The landing camera of a drone sits in a nylon clamp block on the front tube of its base, close above the ground, where the block's front is the first thing to touch a kerb or a trolley. This part takes such knocks, up to about 50 N, and is replaced when it is worn. The block is 72 mm wide with corners rounded to 4 mm, and its flat front reaches from 9 mm below the tube's axis to 8 mm above; 4 mm above that axis it has two pilot holes for 2.9 mm tapping screws, 24 mm to either side of the middle. The need is 40 a year.

A knock should land on plastic that costs little, and not on the screw heads. I make a flat bar, 64 x 10 mm and 5 mm thick, which lies on the block so that a blow mostly squeezes it.

In its middle a 13 mm round boss stands 3 mm above the bar, and touches first when a flat thing meets it square. With the screws' pan heads, 2.4 mm high, on top of a thinner bar that is not enough: the heads lie only 0.6 mm lower and reach about 21 mm further out than the boss's flat top, so a kerb more than about 1.6 degrees askew strikes a screw head. So each head is sunk in a 6.5 mm counterbore 3 mm deep, where it lies 0.6 mm below the bar's face, and a kerb that comes askew meets the boss or the bar's end. The bar's 5 mm keep 2 mm under the heads. On the boss's flat top of about 10 mm, 50 N comes to less than 1 MPa. The rim is rounded to 1.5 mm so that it slides off an edge. A small blind hole marks the centre.

Sintered PA12 is tough enough for this and needs no tool. The two 3.4 mm holes give the screws some play.

CAD program (CadQuery, mm):

```python
"""Camera guard."""

import cadquery as cq

CLEAR = {3: 3.4, 4: 4.5, 5: 5.5}  # ISO 273 medium
GUARD = (64, 10, 5)
GUARD_SCREW_X = 24
GUARD_SINK = (6.5, 3)  # counterbores that hide the screws' pan heads, 5.5 across and 2.4 high
GUARD_BOSS = (13, 3)


def make_camera_guard():
    """The bumper on the clamp block's front. Its back lies on z = 0, z points forward and y up; the origin is 4 mm above the tube's axis."""
    boss = cq.Workplane("XY").circle(GUARD_BOSS[0] / 2).extrude(GUARD[2] + GUARD_BOSS[1])
    return (
        cq.Workplane("XY")
        .box(*GUARD, centered=(True, True, False))
        .edges("|Z")
        .fillet(3)
        .faces(">Z")
        .workplane(origin=(0, 0, 0))
        .pushPoints([(x, 0) for x in (-GUARD_SCREW_X, GUARD_SCREW_X)])
        .cboreHole(CLEAR[3], *GUARD_SINK)
        .union(boss)
        .faces(">Z")
        .edges()
        .fillet(1.5)
        .faces(">Z")
        .workplane(origin=(0, 0, 0))
        .hole(3, 1.5)
    )


result = make_camera_guard()
```
